Body for a valve that lets air into a vacuum lifter's pads. It must refuse to open while a load hangs.

Datum is the outer face of a 4 mm steel tab with a 42.5 mm hole. Behind it sits a hose elbow with a G1 1/4 socket; the body should clamp the two together. A poppet with a flat rubber ring, 16 to 34 mm in diameter, closes at 29 mm above the datum. It slides on an 8 mm shoulder screw with an M6 tip 11 mm long, whose shoulder must start at 4 mm. A spring, 10.3 mm outside, stands round that screw from the same level and lifts the poppet with 6.9 N. The vacuum behind, up to 45 kPa, must hold the poppet shut above about 11 kPa. 60 a year.

The port's size decides when the valve can open: 6.9 N / 11 kPa is about 630 mm², so the bore is 28 mm. The rubber closes on a raised land 1 mm wide round it, which seals under a light force. On the land's mean diameter of 29 mm, less the 8 mm guide, the vacuum works on 610 mm².

The body is turned from aluminium hexagon bar, 50 mm across flats. The bar's own flats take the spanner, and the hexagon overlaps the tab's hole by nearly 4 mm all round. The stub with the G1 1/4 thread is 17 mm long, so 13 mm of it reaches the elbow past the tab.

A web 12 mm thick crosses the bore, its top at 4 mm. It has an M6 thread for the guide screw, and its face seats both shoulder and spring. Six 8 mm holes round it carry the air, about 300 mm² in all. On a radius of 9.8 mm they stay clear of the spring and within the bore.

The part in FreeCAD (millimetres):

```python
"""Release body."""

import math
import FreeCAD as App
import Part
from FreeCAD import Vector


def circle_of(radius, count, first=0):
    """Places spaced evenly on a circle."""
    return [(radius * math.cos(a), radius * math.sin(a)) for a in (math.radians(first + 360 * k / count) for k in range(count))]


VENT_THREAD = (41.9, 2.309)
VENT_STUB = 18
VENT_HEX = 50
VENT_HEX_L = 26
VENT_NOSE_D = 38
VALVE_PORT = 28
VENT_WAYS = circle_of(9.8, 6)
RELEASE_WEB = (-8, 4)
RELEASE_SEAT = 29
RELEASE_HOLES = [(x, y, 8) for x, y in VENT_WAYS] + [(0, 0, 6)]


def outline(points):
    """A face through corner points."""
    return Part.Face(Part.makePolygon(points + points[:1]))


def spin(points):
    """Revolves an outline of (radius, place along the axis)."""
    return outline([Vector(q, 0, z) for q, z in points]).revolve(Vector(0, 0, 0), Vector(0, 0, 1), 360)


def peg(d, start, end):
    """A cylinder from point to point."""
    run = Vector(*end) - Vector(*start)
    return Part.makeCylinder(d / 2, run.Length, Vector(*start), run)


def hexagon(flats, z):
    corner = flats / 2 / math.cos(math.radians(30))
    return outline([Vector(x, y, z) for x, y in circle_of(corner, 6)])


def drill(shape, holes):
    """Cuts a table of holes; threads are plain, at their major diameter."""
    for x, y, d in holes:
        shape = shape.cut(peg(d, (x, y, RELEASE_WEB[1]), (x, y, RELEASE_WEB[0])))
    return shape


def stub(thread, length, sign=-1):
    """Outline points of a threaded stub, from its end to the shoulder at 0, with lead and relief."""
    r, pitch = thread[0] / 2, thread[1]
    root, relief = r - round(0.75 * pitch, 1), round(2 * pitch) - 1 * (pitch > 2)
    return [(q, sign * z) for q, z in [(root, length), (r, length - r + root), (r, relief), (root, relief), (root, 0)]]


r, nose, low = VALVE_PORT / 2, VENT_NOSE_D / 2, 1 - VENT_STUB
# the seal closes on a raised land, 1 wide
part = spin([(0, low), *stub(VENT_THREAD, -low), (nose, 0), (nose, RELEASE_SEAT - 1), (r + 2, RELEASE_SEAT - 1), (r + 1, RELEASE_SEAT), (0, RELEASE_SEAT)])
part = part.fuse(hexagon(VENT_HEX, 0).extrude(Vector(0, 0, VENT_HEX_L))).removeSplitter()
part = part.cut(peg(2 * r, (0, 0, low), (0, 0, RELEASE_WEB[0])))
part = part.cut(peg(2 * r, (0, 0, RELEASE_WEB[1]), (0, 0, RELEASE_SEAT)))
part = drill(part, RELEASE_HOLES)

result = part.removeSplitter()
Part.show(result)
```
